- Purpose: steadies the upper end of a lift's ball screw, and lets it grow lengthwise. Screw and aluminium column differ by about 0.07 mm over 20 K.
- Datum: the screw's axis, and z 0 on the lower flank of a groove in the column's spine; x away from the spine, mm.
- The groove is 12.3 high and 2 deep, with its bottom at x -31. It has M4 threads at y ±19.5, z 6.
- The bearing, 26 outside and 8 wide, sits at z 3 to 11. It is held on the screw.
- Room: the ball nut rises to z -1.5. A seal plate lies at z 13.5 above the front. The mast's surface is at x 23. Carriage parts pass 51 apart.
- No thrust; the screw turns at 1,800 rpm.
- 200 needed each year.

The outer ring must be free to slide, so the 26 mm bore goes straight through with no shoulder. The bearing has 3 mm of bore below it and 1 mm above, far more than the 0.07 mm it moves.

Height is the scarce dimension. The block is 12 mm high, which leaves 1.5 mm to the ball nut below and 1.5 mm to the seal plate above. With no thrust to tip it, one M4 screw on each side is enough. Both run through from the front, and the block's weight rests on the groove's flank.

It is milled from 6061 and anodised. The front stops at x 18, 5 mm short of the mast. The 48 mm width leaves 1.5 mm to the carriage on each side and 4.25 mm of wall between bore and screw holes.

CAD program (CadQuery, mm):

```python
"""Floating support."""

import cadquery as cq

COLUMN = 212
HALF = COLUMN / 2
SPINE_T = 15
RAIL_X = -HALF + SPINE_T
SCREW_X = -60
SUPPORT_W = 48
SUPPORT_NOSE = 18
SUPPORT_Y = 19.5
SUPPORT_BACK = RAIL_X - SCREW_X
FLOATING_H = 12
FLOATING_ROWS = (6,)
CLEAR = {2.5: 2.9, 3: 3.4, 4: 4.5, 5: 5.5, 6: 6.6}
BEARING = {"628": (8, 24, 8), "6000": (10, 26, 8), "7001": (12, 28, 8), "6803": (17, 26, 5), "71802": (15, 24, 5)}
LEAD_IN = 0.4


def seat(body, z, d):
    """A bore that fits, with its lead-in."""
    return body.copyWorkplane(cq.Workplane("XY", origin=(0, 0, z))).cskHole(d, d + 2 * LEAD_IN, 90)


def support_block(height, rows):
    """Origin on the ball screw's axis; the back sits in a groove of the spine."""
    return (
        cq.Workplane("XY", origin=(SUPPORT_BACK, 0, 0))
        .box(SUPPORT_NOSE - SUPPORT_BACK, SUPPORT_W, height, centered=(False, True, False))
        .edges("|Z")
        .fillet(0.5)
        .copyWorkplane(cq.Workplane("YZ", origin=(SUPPORT_NOSE, 0, 0)))
        .pushPoints([(s * SUPPORT_Y, z) for s in (-1, 1) for z in rows])
        .hole(CLEAR[4])
    )


support = support_block(FLOATING_H, FLOATING_ROWS)
support = seat(support, FLOATING_H, BEARING["6000"][1])

result = support
```
